This cam winds up the spring lever that makes a toy bug jump, holds it, and lets it go at once. Datum: the cam's axis, with x along it.

- Runs loose on a 1 mm steel axle, between a cup's floor at x = -2.1 and a wave washer 0.3 mm high against a cheek at 3.3.
- The lever's follower has 0.8 mm radius, 4.9 mm from a pivot 7.27 mm away. Held, its centre is 6.2 mm from the axis. Released, it swings to 2.7 mm. The lever's tail fills x = -0.7 to 0.7, and the follower goes on to 2.45.
- Spring torque on the lever is 17 N mm, held for months.
- A sliding shuttle in the cup, x = -2.1 to -1.1, turns the cam anticlockwise, seen from the washer. Its slot is 2.22 mm wide.
- A wheel's rim passes 2 mm from the axis, x = -0.5 to 0.5. Its 1 mm axle is 6.6 mm away.
- A magnet 1.5 × 1 mm must sit 98° round from the held follower, in the direction of turn.
- Stopping is imprecise: allow 70°.
- 100,000 a year.

The held follower sets the high radius: 6.2 - 0.8 = 5.4 mm, which clears the neighbouring axle by 0.7. It stays constant over 72°, so the cam may stop anywhere there. The follower presses with 17/4.9 = 3.5 N straight at the axis and doesn't turn it.

Next comes a steep step, undercut by 2° from the radius, that frees the follower at once. The low radius is 1.55 mm. The follower can come no nearer than 7.27 - 4.9 - 0.8 = 1.57, so it can't strike. The rise back takes 215°, to keep the winding torque low.

The disc is 1.6 mm wide and starts at x = 0.85, 0.35 mm from the passing wheel and 0.15 from the lever's tail. A hub of 1.5 mm radius leads past that wheel into the cup, where two flats 2.1 mm apart carry the shuttle.

It is moulded in nylon. The magnet presses into a 1.46 mm pocket on the outer face, where the rise is still broad.

The part in CadQuery (millimetres):

```python
"""Snail cam. Its axis, the brief's x, is z here, with the same zero; +x here points to the held follower.
It parks with the follower on its round dwell, at +x, where friction keeps it; the step follows, and a long low side."""

from math import acos, atan2, cos, degrees, hypot, radians, sin
import cadquery as cq

GEAR_PLAY = 0.07  # of the bore on its steel axle
MOTOR_Z = 11.5
LEG_PITCH = 14.2
MIDDLE_Y = 2.4
WHEEL_Y = MIDDLE_Y + LEG_PITCH / 2
WORM_MODULE = 0.5
WHEEL_TEETH = 17
WORM_R = 1.6
WHEEL_R = WORM_MODULE * WHEEL_TEETH / 2
WHEEL_U = WORM_R + WHEEL_R
FLIP_MODULE = 0.3
FLIP_PINION_TEETH = 10
CLUTCH_TEETH = 34
CROSS_Z = MOTOR_Z + WHEEL_U
CAM_Y = WHEEL_Y + FLIP_MODULE * (FLIP_PINION_TEETH + CLUTCH_TEETH) / 2
CROSS_D = 1
CHEEK_X = 3.3
CROSS_BORE = CROSS_D + GEAR_PLAY
CLUTCH_X = (-CHEEK_X, -3.1, -2.5, -2.1, -1.1)  # end of the hub, back of the web, start of the teeth, floor of the cup, its rim, which the lever's tail passes
FLATS = 2.1
CAM_X, CAM_HUB_R, CAM_R, CAM_DWELL, CAM_RISE = (0.85, 2.45), 1.5, (1.55, 5.4), 36, 215  # it is parked anywhere within the dwell, either way
WASHER_FITTED = 0.3
MAGNET_D = 1.5
MAGNET_LENGTH = 1
MAGNET_R = 3.2
PIVOT_Y = 20.8
PIVOT_Z = 11.8
TAIL = 4.9
FOLLOWER_R = 0.8


def polar(r, angle, centre=(0, 0)):
    return centre[0] + r * cos(radians(angle)), centre[1] + r * sin(radians(angle))


def bearing(a, b):
    return degrees(atan2(b[1] - a[1], b[0] - a[0]))


PIVOT, CAM = (PIVOT_Y, PIVOT_Z), (CAM_Y, CROSS_Z)
CAM_REACH = hypot(CAM_Y - PIVOT_Y, CROSS_Z - PIVOT_Z)
PARKED = CAM_R[1] + FOLLOWER_R
TAIL_ANGLE = bearing(PIVOT, CAM) - degrees(acos((CAM_REACH ** 2 + TAIL ** 2 - PARKED ** 2) / (2 * CAM_REACH * TAIL)))
CAM_ANGLE = bearing(CAM, polar(TAIL, TAIL_ANGLE, PIVOT))


def bore(d, z, lead=0.15):
    """A hole between two z, with a lead-in at the first."""
    way = 1 if z[1] > z[0] else -1
    return (
        cq.Workplane("XZ")
        .polyline([(0, z[0]), (d / 2 + lead, z[0]), (d / 2, z[0] + way * lead), (d / 2, z[1]), (0, z[1])])
        .close()
        .revolve(360, (0, 0, 0), (0, 1, 0))
    )


low, high = CAM_R
floor, rim = CLUTCH_X[3:]
rise = [polar(low + (high - low) * t * (1.4 - 0.4 * t), CAM_DWELL + CAM_RISE * (1 - t)) for t in (k / 12 for k in range(13))]
cam = (
    cq.Workplane("XY", origin=(0, 0, CAM_X[0]))
    .spline(rise)
    .threePointArc((high, 0), polar(high, -CAM_DWELL))
    .lineTo(*polar(low, 5 - CAM_DWELL))
    .threePointArc(polar(low, (5 - CAM_DWELL + CAM_DWELL + CAM_RISE - 360) / 2), rise[0])
    .close()
    .extrude(CAM_X[1] - CAM_X[0])
)
for x in ((floor, CAM_X[0]), (CAM_X[1], CHEEK_X - WASHER_FITTED)):
    cam = cam.union(cq.Workplane("XY", origin=(0, 0, x[0])).circle(CAM_HUB_R).extrude(x[1] - x[0]))

flats = (
    cq.Workplane("XY", origin=(0, 0, floor))
    .rarray(1, 2 + FLATS / 2, 1, 2)
    .rect(4, 2 - FLATS / 2)
    .extrude(rim - floor)
)
cam = cam.cut(flats).cut(bore(CROSS_BORE, (floor, CHEEK_X)))

# The magnet's pocket, uppermost when the cam is parked
pocket = bore(MAGNET_D - 0.04, (CAM_X[1], CAM_X[1] - MAGNET_LENGTH), 0.1)
cam = cam.cut(pocket.translate((*polar(MAGNET_R, 90 - CAM_ANGLE), 0)))

result = cam
```
